This is the beam of a drone's front right arm, from its hinge to the motor pod. Datum: hinge axis at mid-height; x outward, y toward the side to which the arm folds, z down.

At the root it is bonded into a sleeve with a 25.2 mm bore along y = -15, z = 0, from x = 13 to 44. A 3 mm pin enters the sleeve from the +y side at x = 18. At the other end a clamp with a 25.1 mm bore grips the last 43 mm. The tube ends at (260.7, -3.8, -47), level and turned 15 degrees toward +y. M3 screws enter the clamp from both sides, 23 mm from that end.

The rotor, at x = 301, pulls up with 60 N and twists with 1.8 N m. Four cables of up to 3.2 mm run inside, with plugs up to 11.5 mm across. Rain and 45 °C. 500 a year; the three other arms differ in shape.

The two ends are 47 mm apart in height and 15 degrees apart in direction, so the beam needs two bends. I use round 6061 tube, 25 mm outside with a 1 mm wall. At the sleeve's mouth the thrust acts on a lever of 257 mm: 15.4 N m on 435 mm³ gives 35 MPa, far below yield. The 23 mm bore passes the plugs easily.

Moulded carbon would be lighter, but a bent arm needs its own lay-up mould, and 500 a year of one hand does not carry that cheaply.

The bends have a radius of 75 mm, three diameters, which a mandrel can hold round in so thin a wall. They turn by about 23 and 30 degrees. Both stay clear of the grips: some 37 mm is straight at the root and 65 mm at the pod. The tube is bent in the T4 temper and then aged to T6. A jig then drills the 3.1 mm pin hole through one wall and the 3.2 mm screw hole through both.

CAD program (CadQuery, mm):

```python
"""Front right tube."""

import math
import cadquery as cq

HINGE_X = 105
HINGE_Y = 141
ARM_ANGLE = 45
ARM_Y = -15
SLEEVE_FROM = 12
TUBE_PIN_X = 18
ROTOR_X, ROTOR_Y, ARM_RISE = 323, 349, 47
TUBE_D = 25
TUBE_WALL = 1
TUBE_BEND_R = 75
TUBE_KNEES = (66, 178)
POD_SWING = 15  # of the tube's outer end against its root
TUBE_END = -42
CROSS_SCREW_X = -65
LOCK_HOLE_D = 3.1
CROSS_HOLE_D = 3.2


def sin(degrees):
    return math.sin(math.radians(degrees))


def cos(degrees):
    return math.cos(math.radians(degrees))


def pod_frame():
    """The pod's frame in the hinge's frame, with its origin on the tube's axis."""
    hinge = cq.Plane(origin=(HINGE_X, -HINGE_Y, 0), xDir=(cos(ARM_ANGLE), -sin(ARM_ANGLE), 0), normal=(0, 0, 1))
    centre = hinge.toLocalCoords(cq.Vector(ROTOR_X, -ROTOR_Y, 0))
    return cq.Plane(origin=(centre.x, centre.y, -ARM_RISE), xDir=(cos(POD_SWING), sin(POD_SWING), 0), normal=(0, 0, 1))


def tube_corners():
    """The ends and knees of a tube's centre line, in the hinge's frame."""
    pod = pod_frame()
    tip = pod.toWorldCoords((TUBE_END, 0, 0))
    knee = tip - pod.xDir * ((tip.x - TUBE_KNEES[1]) / pod.xDir.x)
    return [cq.Vector(SLEEVE_FROM + 1, ARM_Y, 0), cq.Vector(TUBE_KNEES[0], ARM_Y, 0), knee, tip]


def arm_tube():
    """With its pod it rings at 46 Hz on a rigid root and at about 41 on its hinge, under the 54 Hz of the lightest hover."""
    pod = pod_frame()
    path = cq.Wire.makePolygon(tube_corners()).fillet(TUBE_BEND_R)
    tube = (
        cq.Workplane("YZ", origin=(SLEEVE_FROM + 1, ARM_Y, 0))
        .circle(TUBE_D / 2)
        .circle(TUBE_D / 2 - TUBE_WALL)
        .sweep(path)
    )
    lock_hole = cq.Workplane("XZ", origin=(TUBE_PIN_X, 0, 0)).circle(LOCK_HOLE_D / 2).extrude(6)
    cross_hole = (
        cq.Workplane(cq.Plane(origin=pod.toWorldCoords((CROSS_SCREW_X, 0, 0)), xDir=pod.xDir, normal=pod.yDir))
        .circle(CROSS_HOLE_D / 2)
        .extrude(15, both=True)
    )
    return tube.cut(lock_hole).cut(cross_hole)


result = arm_tube()
```
